A drone's landing leg meets its skid in this fitting. Take the skid's axis as datum; the leg stands at right angles to it and leans 21° inward from upright.

The skid is a 12.7 mm tube that runs straight through and is bonded in. The leg is a 15.875 mm tube. Its square-cut end stands 8 mm from the skid's axis, and a 3.1 mm hole crosses it at 26 mm, parallel to the skid, for an M3 screw and nut.

The ground is 12 mm below the skid's axis, and the fitting must not touch it. In the worst landing 140 N pushes up on the skid 187 mm from the leg, so 26 N·m has to pass from skid to leg. Expect wet grass and grit. We need 400 a year.

Two sockets at right angles with ribs between them would take several set-ups to mill, and 400 a year hardly carries a mould. I print the tee in PA12, which is tough and does not mind wet.

The skid's sleeve is 56 mm long and 17.5 mm across, so it stays 3.2 mm off the ground. The leg's socket is 22 mm across and reaches 36 mm up, giving the tube 28 mm of grip. Both bores are 0.3 mm over the tubes, as room for print tolerance and adhesive.

If the socket's ring carried all 26 N·m alone, it would see 35 MPa, and about 45 at the cross hole, close to what PA12 stands. So 6 mm gussets run fore and aft up to 21 mm, and above them the leg tube takes over. A landing test must confirm it. As the leg leans, 26 × sin 21° = 9.3 N·m of the load twists the tee round it. The M3 screw alone would then press on the PA12 with 78 MPa, more than it stands, so the leg must be bonded in like the skid; over its 28 mm of grip the adhesive sees only 0.8 MPa. Flats 20.5 mm apart seat the screw head and nut.

CAD program (CadQuery, mm):

```python
"""Tee."""

import cadquery as cq

CLEAR = {2: 2.4, 2.5: 2.9, 3: 3.4, 4: 4.5}  # ISO 273 medium
LEAD_IN = 0.4
STRUT_D = 15.875
SKID_D = 12.7
STRUT_LOW = 8
TEE_D, TEE_HIGH, TEE_SKID_D, TEE_LENGTH, TEE_SCREW_Z, TEE_SEAT, TEE_PLAY = 22, 36, 17.5, 56, 26, 10.25, 0.3
GUSSET_T, GUSSET_TOP = 6, 21  # fore and aft of the tee's socket

r, sleeve = TEE_D / 2, TEE_SKID_D / 2
strut_bore, skid_bore = STRUT_D + TEE_PLAY, SKID_D + TEE_PLAY

socket = (
    cq.Workplane("XZ")
    .polyline([(0, 0), (sleeve - 0.5, 0), (r, STRUT_LOW), (r, TEE_HIGH - 1), (r - 0.6, TEE_HIGH), (0, TEE_HIGH)])
    .close()
    .revolve(360, (0, 0, 0), (0, 1, 0))
)
skid_sleeve = (
    cq.Workplane("XY")
    .polyline([
        (0, -TEE_LENGTH / 2),
        (sleeve - 0.8, -TEE_LENGTH / 2),
        (sleeve, 3 - TEE_LENGTH / 2),
        (sleeve, TEE_LENGTH / 2 - 3),
        (sleeve - 0.8, TEE_LENGTH / 2),
        (0, TEE_LENGTH / 2),
    ])
    .close()
    .revolve(360, (0, 0, 0), (0, 1, 0))
)
gusset = (
    cq.Workplane("YZ")
    .polyline([
        (TEE_LENGTH / 2 - 3, 0),
        (TEE_LENGTH / 2 - 3, sleeve - 1),
        (r - 1, GUSSET_TOP),
        (1 - r, GUSSET_TOP),
        (3 - TEE_LENGTH / 2, sleeve - 1),
        (3 - TEE_LENGTH / 2, 0),
    ])
    .close()
    .extrude(GUSSET_T / 2, both=True)
)

# flat seats for the screw and its nut
seat = (
    cq.Workplane("XZ", origin=(0, -TEE_SEAT, TEE_SCREW_Z))
    .circle(4)
    .extrude((TEE_D + 1) / 2 - TEE_SEAT)
)

tee = socket.union(skid_sleeve).union(gusset).cut(seat).cut(seat.mirror("XZ"))

# flat-bottomed bores with their lead-ins
tee = (
    tee.copyWorkplane(cq.Workplane("XY", origin=(0, 0, TEE_HIGH)))
    .cskHole(strut_bore, strut_bore + 2 * LEAD_IN, 90, TEE_HIGH - STRUT_LOW)
    .copyWorkplane(cq.Workplane("XZ", origin=(0, -TEE_LENGTH / 2, 0)))
    .cskHole(skid_bore, skid_bore + 2 * LEAD_IN, 90, TEE_LENGTH)
    .copyWorkplane(cq.Workplane("XZ", origin=(0, -TEE_D, TEE_SCREW_Z)))
    .hole(CLEAR[3], 2 * TEE_D)
)

result = tee
```
